At each end of a factory vehicle a soft safety bumper runs across a thin sheet-steel end panel. Below the bumper the panel's lower edge is bare and easily dented. A stiffener is wanted there, on the outside.

- Datum: floor level, the centre line, and the panel's outer face.
- The panel is 3.04 mm mild steel. It is flat to 977 mm on either side, with its lower edge 125 mm up. Two webs, 9.5 mm thick, back it, with their outer faces at ±605 mm.
- The body is 2,080 mm wide, its corners cut by 60 mm.
- The bumper's underside is 150 mm up and its face 85 mm out. It must be able to yield by 33 mm before anything hard is met.
- Keep at least 110 mm above the floor.
- Load: a 1.5 kN shove midway between the webs.
- Two per vehicle, 24 a year, painted with the body.

The space is a slot: at most 40 mm high, and 85 − 33 = 52 mm deep if the bumper is to keep its stroke. A stock rectangular tube of 50.8 x 25.4 mm fits it lying flat, with its top against the bumper's underside and its front 34 mm behind the bumper's face.

Lying flat also puts the tube's depth in line with a shove. Between the webs, 1.5 kN over about 1.19 m gives 446 N m. With its rounded corners the tube's section modulus that way is 4,800 mm³, so it sees 93 MPa even without the panel's help. Mild steel S235 with a 3.2 mm wall is enough, and it welds readily to the panel.

I saw it to 2,060 mm. It passes the flat panel's ends and covers nearly the whole width, yet stays 10 mm inside the body's side on each end. It has no holes and no bends.

The model, in OpenSCAD:

```openscad
/*
Toe rail. z runs along the tube from one end, x lies across its depth and y across its height.
On the vehicle its axis is level, 25.4 outside the panel's face and 137.3 above the floor, and z = 0 lies 1030 from the centre line.
*/

$fn = 96;

TUBE_WALL = 3.175;
TOE_RAIL = [50.8, 25.4, 2060];
eps = 0.01;

width = TOE_RAIL[0];
height = TOE_RAIL[1];
wall = TUBE_WALL;
length = TOE_RAIL[2];

module oblong(width, height, radius) {
    offset(r = radius)
        square([width - 2 * radius, height - 2 * radius], center = true);
}

difference() {
    linear_extrude(length)
        oblong(width, height, 2 * wall);
    translate([0, 0, -eps])
        linear_extrude(length + 2 * eps)
            oblong(width - 2 * wall, height - 2 * wall, wall);
}
```
